- One side of a square pedestal that carries a robot arm's turning drive. Each robot has four, so 12,000 a year.
- Datum: outer face and the middle of the side. The square is 71.6 mm over its outer faces; neighbouring sides stand at right angles, their inner faces 68.56 mm apart.
- Below is a plate, above a lid, 40 mm apart. Both have 2.9 mm holes 22.5 mm either side of the middle, 5.4 mm in from the outer face, for M2.5 screws.
- The plate also has 2.5 mm holes, 1.9 mm deep, at ±31.15 mm, 0.76 mm in.
- The drive's case hangs inside, 14.8 mm or more from the outer face. Its 1.3 mm lead leaves under the lid, about 10 mm from the middle.
- Load: 24 N up or down when the arm stalls.
- The shop can afford one dedicated press tool and stocks sheet of 1.21, 1.52 and 1.9 mm.

At 12,000 a year this piece justifies the press tool. A progressive die trims the outline from 1.52 mm 5052 and folds four tabs; the tabs are then tapped and the wall anodised.

Each tab is 13 mm wide and reaches 9 mm in from the outer face, well short of the drive. Its M2.5 thread has 3.4 pitches in the sheet and carries 24 / 2 = 12 N, so no loose nuts are needed inside the box. Slots 1.3 mm wide beside the tabs let them fold without tearing the face.

The ends of the wall are 39.6 mm high and the tabs 40 mm, so plate and lid bear on the tabs alone. The wall is 68 mm long and stops 0.28 mm short of its neighbours' inner faces, which lets the same piece serve all four sides. Two tongues, 1.7 mm wide, stand it in the plate. The notch between the upper tabs lets the lead out.

The part in CadQuery (millimetres):

```python
"""Pedestal wall. Outer face on y = 0, middle at z = 0, four tabs folded toward +y."""

import cadquery as cq

SHEET = 1.52
BEND_RATIO = 1  # inside radius over thickness, the least that 5052 takes
BEND = (1 + BEND_RATIO) * SHEET
WALL_L = 68
WALL_H = 40
WALL_EAR = (WALL_H - 0.4, 2)  # height and corner radius of its ends
NOTCH_W, NOTCH_FLOOR, NOTCH_H = 32, 23, 7.5
TAB_W, TAB_L, TAB_CORNER = 13, 9, 3  # length and corners
RELIEF_W, RELIEF_H = 1.3, 3.8
TAB_HOLE, TAB_HOLE_IN = 22.5, 5.4
TAB_END = NOTCH_W / 2 + TAB_W
TONGUE_W = 1.7
TONGUE_L = 1.5
TONGUE_R = 0.6
TONGUE_X = TAB_END + RELIEF_W + TONGUE_W / 2


def mirrored(points):
    """A closed outline from its half on +x."""
    return points + [(-x, y) for x, y in reversed(points)]


def u_channel(length, width, height, thickness=SHEET):
    """A folded U along +x that stands on its web, outside sizes."""
    outside = (
        cq.Workplane("XY")
        .box(length, height, width, centered=(False, False, True))
        .edges("|X and <Y")
        .fillet((1 + BEND_RATIO) * thickness)
    )
    inside = (
        cq.Workplane("XY")
        .box(length, height - thickness, width - 2 * thickness, centered=(False, False, True))
        .edges("|X and <Y")
        .fillet(BEND_RATIO * thickness)
        .translate((0, thickness, 0))
    )
    return outside.cut(inside)


top = WALL_H / 2

notch = (
    cq.Workplane("XZ")
    .polyline(
        mirrored(
            [
                (NOTCH_FLOOR / 2, top - NOTCH_H),
                (NOTCH_W / 2, top - BEND),
                (TAB_END + RELIEF_W / 2, top - BEND),
                (TAB_END + RELIEF_W / 2, top + 1),
            ]
        )
    )
    .close()
    .extrude(-SHEET)
    .edges("|Y")
    .edges("<Z")
    .fillet(3)
)
reliefs = (
    cq.Workplane("XZ")
    .pushPoints([(side * (TAB_END + RELIEF_W / 2), top) for side in (1, -1)])
    .slot2D(2 * RELIEF_H, RELIEF_W, 90)
    .extrude(-SHEET)
)
notch = notch.union(reliefs)

tongues = (
    cq.Workplane("XZ")
    .pushPoints([(TONGUE_X, -top), (-TONGUE_X, -top)])
    .rect(TONGUE_W, 2 * TONGUE_L)
    .extrude(-SHEET)
    .edges("|Y")
    .fillet(TONGUE_R)
)

wall = (
    cq.Workplane("XZ")
    .rect(WALL_L, WALL_EAR[0])
    .extrude(-SHEET)
    .edges("|Y")
    .fillet(WALL_EAR[1])
    .cut(notch)
    .cut(notch.rotate((0, 0, 0), (0, 1, 0), 180))
    .union(tongues)
)

tabs = u_channel(TAB_W, WALL_H, TAB_L).cut(
    cq.Workplane("XY").box(TAB_W, TAB_L, WALL_H - 2 * BEND, centered=(False, False, True))
)
for start in (NOTCH_W / 2, -TAB_END):
    wall = wall.union(tabs.translate((start, 0, 0)))

wall = wall.edges("|Z").edges(">Y").chamfer(TAB_CORNER)
wall = wall.cut(
    cq.Workplane("XY")
    .pushPoints([(TAB_HOLE, TAB_HOLE_IN), (-TAB_HOLE, TAB_HOLE_IN)])
    .circle(2.5 / 2)  # tapped M2.5
    .extrude(WALL_H, both=True)
)

result = wall
```
